- Carries the type and serial number of a small air gripper, so that a dealer can order the right seals and fingers.
- Sticks to a flat, hard-anodised aluminium face, 21 mm wide. Datum: the body's front edge and the face's centre line.
- The face is free from 10.5 mm, where an open slot ends, to 38.7 mm, where the rear edge is broken.
- On one side a screw seat cuts in to 7.3 mm from the centre line, 22.7 mm back.
- Indoor use, wiped now and then, traces of oil and grease.
- One for each gripper: 1,500 a year.

The screw seat limits the width and the slot limits the length. A label 27 × 13.8 mm, applied with its centre 24.6 mm back, stays 0.4 mm from the seat and 0.6 mm from both the slot and the rear edge break. Centred 25.2 mm back, it would end where the edge break begins. That leaves no margin at the rear: a label set slightly too far back hangs over the edge break and lifts when the face is wiped.

Self-adhesive polyester film, 0.1 mm thick, withstands oil and wiping and adds almost nothing to the gripper's height. It is cut on a steel-rule die and left blank for marking. The corners have a 1.2 mm radius, because a sharp corner lifts first when the face is wiped.

CAD program (FreeCAD, mm):

```python
"""Label. The origin is its own centre, on the adhesive side, not the body's front edge; x runs along the gripper.

It is applied with this centre 24.6 mm behind the body's front edge, on the face's centre line.
"""

import FreeCAD as App
import Part
from FreeCAD import Vector

LABEL_L = 27
LABEL_W = 13.8
LABEL_R = 1.2
LABEL_T = 0.1

label = Part.makeBox(LABEL_L, LABEL_W, LABEL_T, Vector(-LABEL_L / 2, -LABEL_W / 2, 0))
corners = [e for e in label.Edges if abs(e.CenterOfMass.z - LABEL_T / 2) < 1e-6]
label = label.makeFillet(LABEL_R, corners)

result = label
Part.show(result)
```
